Design the main plate of a robot tool changer, which is also the barrel of its two air cylinders (0.7 MPa); 200 a year, 1.5 kg at most. From the tool face's centre, Z towards the tool, the wrist lies at Z = -37, with M10 screws at X = 0 and ±90, Y = ±40, and 6 mm dowels at X = ±79, Y = 46. At X = ±70 sit 55.9 mm pistons, travelling back to Z = -33 with their seals between Z = -14.6 and -28.9, on 25 mm springs ending at Z = -34. Their covers have 89.6 x 59.6 x 5 flanges flush with the face, their corners cut to a 95 mm circle, 57.4 mm spigots to Z = -12, fluted at top and bottom up to Z = -8.6 to let the release air past, and M8 screws at ±31, ±16. Port blocks meet the ends at X = ±120: 9.7 x 3 tongue, M5 screws at Y = ±35.5, Z = -10, 3 mm dowels at Z = -4. Signal modules, 30.5 wide and 8 deep, stand at X = ±35.5 from Y = 45, with M3 screws at ±12.5, Y = 50.5. A 12 mm pin stands at the centre from Z = -5, its 8 mm shank pressed in 16 mm deep. M5 air fittings enter the top, Y = 55.

Two hundred a year pays for no die, so I mill it from 7075-T6 plate and hard anodise it for the sliding seals. Only the cylinder housings and the bolt pads keep the full 37 mm; the rest is 20 mm thick, to save mass. The housings leave 4 mm beside the 56 mm bores and 3 mm under the spring seats. Even a floor of 3 mm throughout would see only 0.75 x 0.7 x 28² / 3² = 46 MPa.

Each bore opens into a 57.5 mm register that centres the cover. The release air enters there, at Z = -9.5, so the piston's seal never crosses that port, and a 30 degree lead-in takes the seal into its bore. The lock air enters at Z = -31, behind the seal even when the piston is fully back. The M10 counterbores are 15 mm deep, which puts the 10 mm heads 5 mm under the face. Each module recess has a small corner relief on its inner side.

The model, in build123d:

```python
"""Body. Carries everything, and is the two cylinders' barrel."""

from math import radians, tan
from build123d import *

BODY_L, BODY_H, BODY_T, PLATE_T = 240, 110, 37, 20
EDGE = 0.3  # chamfer on the edges that a hand meets
CORNER_R = 5
CUTOUT_X, CUTOUT_H = (15, 75), 18
BOLT_X, BOLT_Y = (-90, 0, 90), (-40, 40)
BOLT_D, BOLT_BORE_D, BOLT_BORE_DEPTH = 11, 18, 15  # for ISO 4762 M10
LOCK_X = 70
POCKET_L, POCKET_H, POCKET_DEPTH, PIN_POCKET_L = 90, 60, 5, 30
RECESS_X, RECESS_H, RECESS_DEPTH = (20, 60), 13.5, 8
RELIEF_X, RELIEF_W = 17, 3.4
KEY_W, KEYWAY_DEPTH, KEYWAY_LEAD = 10, 5, 0.8
PAD_X = (60, 98)
HOUSING_L, HOUSING_H, HOUSING_R, PAD_FILLET = 78, 64, 4, 6.5  # the cylinder housings on the back
MOUNT_DOWEL_X, MOUNT_DOWEL_Y, MOUNT_DOWEL_HOLE = 79, 46, (6, 9)  # two H7 holes for the robot's ISO 8734 dowels
CYLINDER_D, CYLINDER_DEPTH, CYLINDER_LEAD_ANGLE = 56, 33, 30
REGISTER_D, REGISTER_Z, REGISTER_LEAD = 57.5, -12, 0.4  # takes the spigot and the release port; the piston's seal passes it untouched
SPRING_SEAT_D, SPRING_SEAT_DEPTH = 26, 1
RELEASE_PORT_Z, LOCK_PORT_Z = -9.5, -31
AIRWAY_D = 3
HOLDER_TAP = (8, 1.25, 17.5, 21)
MODULE_TAP = (3, 0.5, 8, 9.5)
BLOCK_TAP = (5, 0.8, 12, 14.5)
FITTING_TAP = (5, 0.8, 5.5, 8)
DRILL_POINT = 140
HOLDER_SCREW_X = 31
HOLDER_SCREW_Y = 16
DOWEL_SEAT_D = 2.98
PIN_HOLE_D = 8
BARB_Z = -10
BLOCK_SCREW_Y = (-35.5, 35.5)
BLOCK_DOWEL_Z = -4
BLOCK_DOWEL_PRESS = 6
BODY_DOWEL_HOLE = (DOWEL_SEAT_D, BLOCK_DOWEL_PRESS)
MODULE_X = 35.5
MODULE_Y = 45
MODULE_SCREW_X = 12.5
MODULE_SCREW_Y = 5.5
SIDES = (-1, 1)
BOLTS = [(x, y) for y in BOLT_Y for x in BOLT_X]
MOUNT_DOWELS = [(side * MOUNT_DOWEL_X, MOUNT_DOWEL_Y) for side in SIDES]
LOCKS = [(side * LOCK_X, 0) for side in SIDES]
HOLDER_SCREWS = [(a * HOLDER_SCREW_X, b * HOLDER_SCREW_Y) for a in SIDES for b in SIDES]
MODULE_SCREWS = [(side * MODULE_SCREW_X, MODULE_SCREW_Y) for side in SIDES]
DOWN = (Align.CENTER, Align.CENTER, Align.MAX)


def point_of(d, angle=DRILL_POINT):
    """Length of a drill's point."""
    return d / 2 / tan(radians(angle / 2))


def tap_drill(tap):
    return round(tap[0] - tap[1] + 0.01, 1)


def outline(corners, plane=Plane.XY):
    """A face within corners (x, y) or (x, y, radius)."""
    with BuildSketch(plane) as sketch:
        with BuildLine():
            Polyline(*[corner[:2] for corner in corners], close=True)
        make_face()
        for x, y, radius in (corner for corner in corners if len(corner) == 3):
            fillet(sketch.vertices().sort_by_distance((x, y, 0))[0], radius)
    return sketch.sketch


def turned(profile):
    """The solid that a profile of (radius, z) sweeps about Z."""
    with BuildPart() as solid:
        revolve(outline(profile, Plane.XZ), Axis.Z)
    return solid.part


def tapped(tap):
    """A blind tapped hole from z = 0 down."""
    d, _, length, depth = tap
    core = tap_drill(tap)
    return turned([(0, 0), (d / 2, 0), (d / 2, -length), (core / 2, -length), (core / 2, -depth), (0, -depth - point_of(core))])


def pilot_of(hole):
    """Diameter and depth of the drill that goes before a reamer."""
    return round(hole[0] - 0.2, 1), hole[1] + 0.7


def reamed(hole):
    """A blind reamed hole (diameter, depth) from z = 0 down, with its lead-in."""
    (d, length), (core, depth) = hole, pilot_of(hole)
    return turned([(0, 0), (d / 2 + EDGE, 0), (d / 2, -EDGE), (d / 2, -length), (core / 2, -length), (core / 2, -depth), (0, -depth - point_of(core))])


def mirrored(corners):
    """The same corners on the other side of X = 0, in the same sense."""
    return [(-corner[0], *corner[1:]) for corner in reversed(corners)]


def rectangle(length, height, radius=0, x=0, y=0):
    return [(x + a * length / 2, y + b * height / 2, *([radius] if radius else [])) for a, b in ((-1, -1), (1, -1), (1, 1), (-1, 1))]


def plate_corners():
    """The body's outline, with the two cut-outs in its lower edge."""
    low, (inner, outer) = -BODY_H / 2, CUTOUT_X
    half = [(inner, low), (inner, low + CUTOUT_H, CORNER_R), (outer, low + CUTOUT_H, CORNER_R), (outer, low), (BODY_L / 2, low), (BODY_L / 2, -low)]
    return half + mirrored(half)


def pad_corners():
    """The right cylinder housing with the two bolt pads that bear on the robot."""
    left, right, y, edge = LOCK_X - HOUSING_L / 2, LOCK_X + HOUSING_L / 2, HOUSING_H / 2, BODY_H / 2
    return [(CUTOUT_X[1], -edge), (PAD_X[1], -edge), (PAD_X[1], -y, PAD_FILLET), (right, -y, HOUSING_R), (right, y, HOUSING_R),
            (PAD_X[1], y, PAD_FILLET), (PAD_X[1], edge), (PAD_X[0], edge), (PAD_X[0], y, PAD_FILLET), (left, y, HOUSING_R),
            (left, -y, HOUSING_R), (CUTOUT_X[1], -y, PAD_FILLET)]


def recess_corners(past=0):
    """The right module's recess, with the relief that lets the module into its corner."""
    top, low = BODY_H / 2 + past, BODY_H / 2 - RECESS_H
    radius = RELIEF_W / 2 - 0.1
    return [(RECESS_X[0], top), (RECESS_X[0], low + RELIEF_W), (RELIEF_X, low + RELIEF_W, radius), (RELIEF_X, low, radius),
            (RECESS_X[1], low, CORNER_R), (RECESS_X[1], top)]


def keyway_corners():
    """The right keyway, with its lead-in."""
    end, floor, y = BODY_L / 2, BODY_L / 2 - KEYWAY_DEPTH, KEY_W / 2
    return [(end, y + KEYWAY_LEAD), (end - KEYWAY_LEAD, y), (floor, y), (floor, -y), (end - KEYWAY_LEAD, -y), (end, -y - KEYWAY_LEAD)]


with BuildPart() as body:
    extrude(outline(plate_corners()), PLATE_T, dir=(0, 0, -1))
    for corners in (pad_corners(), mirrored(pad_corners()), rectangle(2 * CUTOUT_X[0], BODY_H)):
        extrude(outline(corners, Plane.XY.offset(-PLATE_T)), BODY_T - PLATE_T, dir=(0, 0, -1))
    # Pockets in the tool face
    with BuildSketch():
        with Locations(*LOCKS):
            RectangleRounded(POCKET_L, POCKET_H, CORNER_R)
        RectangleRounded(PIN_POCKET_L, POCKET_H, CORNER_R)
    extrude(amount=-POCKET_DEPTH, mode=Mode.SUBTRACT)
    for corners in (recess_corners(), mirrored(recess_corners())):
        extrude(outline(corners), RECESS_DEPTH, dir=(0, 0, -1), mode=Mode.SUBTRACT)
    with Locations(*BOLTS):
        CounterBoreHole(BOLT_D / 2, BOLT_BORE_D / 2, BOLT_BORE_DEPTH)
    # Broken edges: round the tool face, the pads, the top, the feet and both ends
    outermost = [face for axis in (Axis.X, Axis.Y, Axis.Z) for end in (0, -1) for face in body.faces().filter_by(axis).group_by(axis)[end]]
    chamfer([edge for face in outermost for edge in face.edges()], EDGE)
    with Locations(*[(x, y, -BOLT_BORE_DEPTH) for x, y in BOLTS]):
        Cone(BOLT_D / 2, BOLT_D / 2 + EDGE, EDGE, align=DOWN, mode=Mode.SUBTRACT)
    for corners in (keyway_corners(), mirrored(keyway_corners())):
        extrude(outline(corners), PLATE_T, dir=(0, 0, -1), mode=Mode.SUBTRACT)
    # Cylinders, each with the register of its holder and the seat of its spring
    floor, bore, register, slope = -CYLINDER_DEPTH, CYLINDER_D / 2, REGISTER_D / 2, tan(radians(CYLINDER_LEAD_ANGLE))
    cylinder = turned([(0, -POCKET_DEPTH), (register + REGISTER_LEAD, -POCKET_DEPTH), (register, -POCKET_DEPTH - REGISTER_LEAD / slope),
                       (register, REGISTER_Z), (bore, REGISTER_Z - (register - bore) / slope), (bore, floor), (SPRING_SEAT_D / 2, floor),
                       (SPRING_SEAT_D / 2, floor - SPRING_SEAT_DEPTH), (0, floor - SPRING_SEAT_DEPTH)])
    block_dowel, mount_dowel = reamed(BODY_DOWEL_HOLE), reamed(MOUNT_DOWEL_HOLE)
    holder_tap, module_tap, fitting_tap, block_tap = map(tapped, (HOLDER_TAP, MODULE_TAP, FITTING_TAP, BLOCK_TAP))
    with Locations(*LOCKS):
        add(cylinder, mode=Mode.SUBTRACT)
        with Locations(*[(x, y, -POCKET_DEPTH) for x, y in HOLDER_SCREWS]):
            add(holder_tap, mode=Mode.SUBTRACT)
    with Locations((0, 0, -POCKET_DEPTH)):
        CounterSinkHole(PIN_HOLE_D / 2, PIN_HOLE_D / 2 + EDGE, counter_sink_angle=90)
    with Locations(*[(side * MODULE_X + x, MODULE_Y + y, -RECESS_DEPTH) for side in SIDES for x, y in MODULE_SCREWS]):
        add(module_tap, mode=Mode.SUBTRACT)
    # Air ports M5 in the top edge, drilled on to both ends of each cylinder
    with Locations(*[Location((x, BODY_H / 2, z), (-90, 0, 0)) for x, _ in LOCKS for z in (RELEASE_PORT_Z, LOCK_PORT_Z)]):
        add(fitting_tap, mode=Mode.SUBTRACT)
        Cylinder(AIRWAY_D / 2, BODY_H / 2 - bore + 1, align=DOWN, mode=Mode.SUBTRACT)
    with Locations(*[Location((side * BODY_L / 2, y, BARB_Z), (0, side * 90, 0)) for side in SIDES for y in BLOCK_SCREW_Y]):
        add(block_tap, mode=Mode.SUBTRACT)
    # Dowel holes: in the ends for the port blocks, in the back for the robot
    with Locations(*[Location((side * BODY_L / 2, y, BLOCK_DOWEL_Z), (0, side * 90, 0)) for side in SIDES for y in BLOCK_SCREW_Y]):
        add(block_dowel, mode=Mode.SUBTRACT)
    with Locations(*[Location((x, y, -BODY_T), (180, 0, 0)) for x, y in MOUNT_DOWELS]):
        add(mount_dowel, mode=Mode.SUBTRACT)

result = body.part
```
